A 40 g indoor quadcopter drifts into walls, and this part must touch first. Distances count from the rotor's axis, heights from the top of the two sockets that carry the part.

- Sockets: 2.0 mm holes, 3 mm deep, 0.5 mm inboard and 5.8 mm either side.
- Keep clear of the 9.4 mm motor sleeve, and of a snap loop on its outboard side that reaches 5.6 mm radius and 2.7 mm height.
- Propeller: 45 mm across, blades about 15.8 mm up.
- The rotor stands 47.5 mm from the craft's centre on a diagonal. A flat wall square to the craft's sides must meet the guard at least 5 mm before the blade tips.
- Load: the craft leaning on a wall at 45 degrees pushes with its own weight, 0.4 N.
- The user pulls it off for stowing and presses it back on.
- 400,000 a year, so a simple tool matters.

Walls come square to the craft while the rotor sits on a diagonal, so the rim has to cover nearly a quarter turn. It is an 82 degree arc of 30.3 mm radius, centred 3 mm inboard of the rotor. A wall meets it 6.9 mm before the tips.

Two struts, 2.5 x 1.6 mm, run out level under the blades, then bend up, passing the tips by about 3 mm. The push of 0.4 N at 17.3 mm height, 16.4 mm over the middle of their level run, gives 6.6 N mm. Even if one strut takes it all, that is 6.6 / 0.79 = 8 MPa.

PP suits a part that gets knocked and bent. The struts lean outward by 9 degrees, so a two-plate tool releases them without slides.

The yoke passes round the sleeve and clears the snap loop by 0.4 mm. Its pegs slip into the sockets except at four crush ribs, 0.08 mm tight on the diameter, so a hand can pull them out.

The model, in CadQuery:

```python
"""Guard."""

import math
import cadquery as cq

SIDES = (-1, 1)
RIB_RELIEF = 0.1
RIB_W = 0.4
PEG_PRESS = 0.08  # on the diameter; the guard pulls off by hand with 15 to 20 N
SLEEVE_D = 9.4
SOCKET_X = -0.5
SOCKET_Y = 5.8
SOCKET_D = 3.5
SOCKET_HOLE_D = 2.0
RIM_X, RIM_R, RIM_W, RIM_T, RIM_Z, RIM_ANGLE = -3.0, 30.3, 2.5, 1.6, 17.3, 82
STRUT_ANGLE, STRUT_W, STRUT_T, STRUT_FLARE, STRUT_BEND_R, STRUT_LEAN = 30, 2.5, 1.6, 5.6, 10.0, 9
YOKE_IN, YOKE_OUT, YOKE_T, YOKE_REACH, YOKE_BLEND, EAR_W, GUARD_PEG_L = 6.0, 8.7, 1.8, 16.5, 3.5, 2.6, 3.0


def sin(degrees):
    return math.sin(math.radians(degrees))


def cos(degrees):
    return math.cos(math.radians(degrees))


def tan(degrees):
    return math.tan(math.radians(degrees))


def turned(angle, u, v=0.0):
    """x and y of the point u along the ray at this angle and v to its left."""
    return u * cos(angle) - v * sin(angle), u * sin(angle) + v * cos(angle)


def strut_line():
    """The strut's centre line: radius, height, slope. It runs out level, bends up and leans outward under the rim."""
    top, rise = RIM_R - RIM_W / 2 - 0.1, 90 - STRUT_LEAN
    knee_z = YOKE_T / 2 + STRUT_BEND_R * (1 - cos(rise))
    knee_r = top - (RIM_Z - knee_z) * tan(STRUT_LEAN)
    bend = knee_r - STRUT_BEND_R * sin(rise)
    start = YOKE_REACH - 3
    flat = [(start + (bend - start) * k / 4, YOKE_T / 2, 0) for k in range(4)]
    arc = [(bend + STRUT_BEND_R * sin(a), YOKE_T / 2 + STRUT_BEND_R * (1 - cos(a)), a) for a in (rise * k / 6 for k in range(7))]
    steep = [(top - drop * tan(STRUT_LEAN), RIM_Z - drop, rise) for drop in (6.0, 4.0, 2.4, 1.2, 0.0)]
    return flat + arc + steep


def strut():
    sections = []
    for r, z, slope in strut_line():
        flare = max(0, 1 - (RIM_Z - z) / 4.5) ** 2
        plane = cq.Plane(origin=(r + 0.45 * flare, 0, z), xDir=(0, 1, 0), normal=(cos(slope), 0, sin(slope)))
        section = cq.Workplane(plane).slot2D(STRUT_W + (STRUT_FLARE - STRUT_W) * flare, STRUT_T - 0.3 * flare)
        sections.append(section.val())
    return cq.Workplane(obj=cq.Solid.makeLoft(sections))


def ribbed_peg(hole, length):
    """A peg that slips into its hole, with four crush ribs and a lead-in"""
    ribs = cq.Sketch().circle((hole - RIB_RELIEF) / 2).rect(2 * hole, RIB_W).rect(RIB_W, 2 * hole).clean()
    return (
        cq.Workplane("XY")
        .circle((hole + PEG_PRESS) / 2)
        .extrude(length)
        .faces(">Z")
        .edges()
        .chamfer(0.3)
        .intersect(cq.Workplane("XY").placeSketch(ribs).extrude(length))
    )


def beside_strut(radius, side):
    x, y = turned(STRUT_ANGLE, radius, side * (STRUT_W / 2 + 0.1))
    return RIM_X + x, y


# The yoke passes round the sleeve to an ear on each socket, and blends into the struts
inner, end = SLEEVE_D / 2 + 0.1, SOCKET_X - SOCKET_D / 2
crotch, armpit = beside_strut(YOKE_OUT - RIM_X + 1, -1), beside_strut(YOKE_OUT - RIM_X, 1)
corners = [(crotch, YOKE_BLEND), (beside_strut(YOKE_REACH, -1), 1.0), (beside_strut(YOKE_REACH, 1), 1.0), (armpit, 2 * YOKE_BLEND),
           ((end, inner + EAR_W), 1.1), ((end, inner), 0.6), ((YOKE_IN, inner), YOKE_BLEND + 0.5)]
outline = [p for p, _ in corners]
outline += [(x, -y) for x, y in reversed(outline)]
guard = cq.Workplane("XY").polyline(outline).close().extrude(YOKE_T)
for (x, y), radius in corners:
    for side in SIDES:
        guard = guard.edges(cq.selectors.NearestToPointSelector((x, side * y, YOKE_T / 2))).fillet(radius)
guard = guard.faces(">Z").edges().fillet(0.4)

peg = ribbed_peg(SOCKET_HOLE_D, GUARD_PEG_L).rotate((0, 0, 0), (0, 0, 1), 45).rotate((0, 0, 0), (1, 0, 0), 180)
for side in SIDES:
    guard = guard.union(peg.translate((SOCKET_X, side * SOCKET_Y, 0)))

half, rim_in, rim_out = RIM_ANGLE / 2, RIM_R - RIM_W / 2, RIM_R + RIM_W / 2
rim = (
    cq.Workplane("XY", origin=(RIM_X, 0, RIM_Z - RIM_T / 2))
    .moveTo(*turned(-half, rim_out))
    .threePointArc((rim_out, 0), turned(half, rim_out))
    .threePointArc(turned(half, RIM_R, RIM_W / 2), turned(half, rim_in))
    .threePointArc((rim_in, 0), turned(-half, rim_in))
    .threePointArc(turned(-half, RIM_R, -RIM_W / 2), turned(-half, rim_out))
    .close()
    .extrude(RIM_T)
    .faces("|Z")
    .edges()
    .fillet(0.55)
)
guard = guard.union(rim)

rod = strut()
for side in SIDES:
    guard = guard.union(rod.rotate((0, 0, 0), (0, 0, 1), side * STRUT_ANGLE).translate((RIM_X, 0, 0)))

result = guard
```
